We need a part that ties together the top of a drone's frame at each corner; alternate corners are mirror images. From the frame's centre, x sideways and y lengthwise, a side beam 30 mm wide is centred on x = 160 and ends at y = 270. Its M5 threads are at (153, 219), (167, 219) and (160, 260). A crossbeam 30 mm wide on y = 255 meets its inner side, with M5 threads at x = 115 and 135, y = 249 and 261. The arm's block has M5 threads at (243, 205), (212, 236), (190, 255) and (194, 165), and ends 324 mm out along the diagonal. It is hollow in the middle, where it may get wet and drains through the plate below it. All tops are level. At the front, an M16 antenna base stands at (195, 195) and a canopy's M4 screw at (153, 187); at the rear, a battery guide has M4 screws at (153, 187) and (167, 187). The arm pushes along the diagonal with about 4.4 kN. Quantity: 2,400 a year, outdoors.

All the mating faces are level, so a flat plate does the job: 3 mm 6061-T6, cut by laser with every hole in the same pass and then anodised.

The outline follows the block, the beam and a short tongue over the crossbeam. The tongue is the narrowest place, 30 mm wide with two 5.5 mm holes across it, which leaves 57 mm². If it took the whole sideways share of the push, 3.1 kN, the direct stress would be 55 MPa.

Mirror-image corners need no second part, because a flat plate can be turned over. I also give every plate the holes of both ends: the 16.5 mm antenna hole and both 4.5 mm guide holes. One part then serves four corners, and the rear ones simply leave the antenna hole open. A 5 mm hole also opens over the block.

The model, in CadQuery:

```python
"""Upper plate."""

import math
import cadquery as cq

CLEAR = {3: 3.4, 4: 4.5, 5: 5.5, 8: 8.5}  # clearance holes for metric screws, by thread size
BEAM_W = 30
BEAM_X, CROSS_Y = 160, 255
BEAM_IN = BEAM_X - BEAM_W / 2
BEAM_OUT = BEAM_X + BEAM_W / 2
BEAM_END = CROSS_Y + BEAM_W / 2
POCKET_DRAIN, POCKET_DRAIN_D = (303, -2), 5
PLATE_T = 3
BLOCK_R, BLOCK_V, BLOCK_Y = 324, 34, 154  # a corner block's outer face, side face and foot
BLOCK_SCREWS = [(317, 27), (317, -17), (315, -46)]
FOOT_SCREW = (194, 165)
BEAM_SCREWS, END_SCREW = [(153, 219), (167, 219)], (BEAM_X, 260)
CROSS_SCREWS = [(x, CROSS_Y + y) for x in (115, 135) for y in (-6, 6)]  # four to a plate: 780 N on each at full thrust, which their friction holds
GUIDE_SCREWS = [(153, 187), (167, 187)]
PLATE_TIP = 105
ANTENNA_AT, ANTENNA_HOLE = (195, 195), 16.5


def cos(angle):
    return math.cos(math.radians(angle))


def corner(r, v):
    """x and y of a point by the front right arm."""
    return (r + v) * cos(45), (r - v) * cos(45)


BLOCK_PLAN = [(BEAM_OUT, BLOCK_Y), (BLOCK_Y + BLOCK_V / cos(45), BLOCK_Y, 8), (*corner(BLOCK_R, BLOCK_V), 2), (BEAM_OUT + 2, BLOCK_R / cos(45) - BEAM_OUT - 2)]
BLOCK_HOLES = [*[corner(r, v) for r, v in BLOCK_SCREWS], FOOT_SCREW]
UPPER_HOLES = [*BLOCK_HOLES, *BEAM_SCREWS, END_SCREW, *CROSS_SCREWS]
BLOCK_TIP = BLOCK_PLAN[-1][1]


def make_upper_plate():
    start = 172
    # corners (x, y) or (x, y, radius)
    points = [
        *BLOCK_PLAN,
        (BEAM_X, BLOCK_TIP, 5),
        (BEAM_IN, BEAM_END, 5),
        (PLATE_TIP, BEAM_END, 4),
        (PLATE_TIP, BEAM_END - BEAM_W, 4),
        (BEAM_IN, BEAM_END - BEAM_W, 4),
        (BEAM_IN, start, 4),
        (BEAM_OUT, start),
    ]
    plate = cq.Workplane("XY").polyline([p[:2] for p in points]).close().extrude(PLATE_T / 2, both=True)
    for x, y, radius in [p for p in points if len(p) > 2]:
        plate = plate.edges(cq.selectors.NearestToPointSelector((x, y, 0))).fillet(radius)

    for spots, d in [
        (UPPER_HOLES, CLEAR[5]),
        ([corner(*POCKET_DRAIN)], POCKET_DRAIN_D),
        (GUIDE_SCREWS, CLEAR[4]),
        ([ANTENNA_AT], ANTENNA_HOLE),
    ]:
        plate = plate.faces(">Z").workplane(origin=(0, 0, 0)).pushPoints(spots).hole(d)
    return plate


result = make_upper_plate()
```
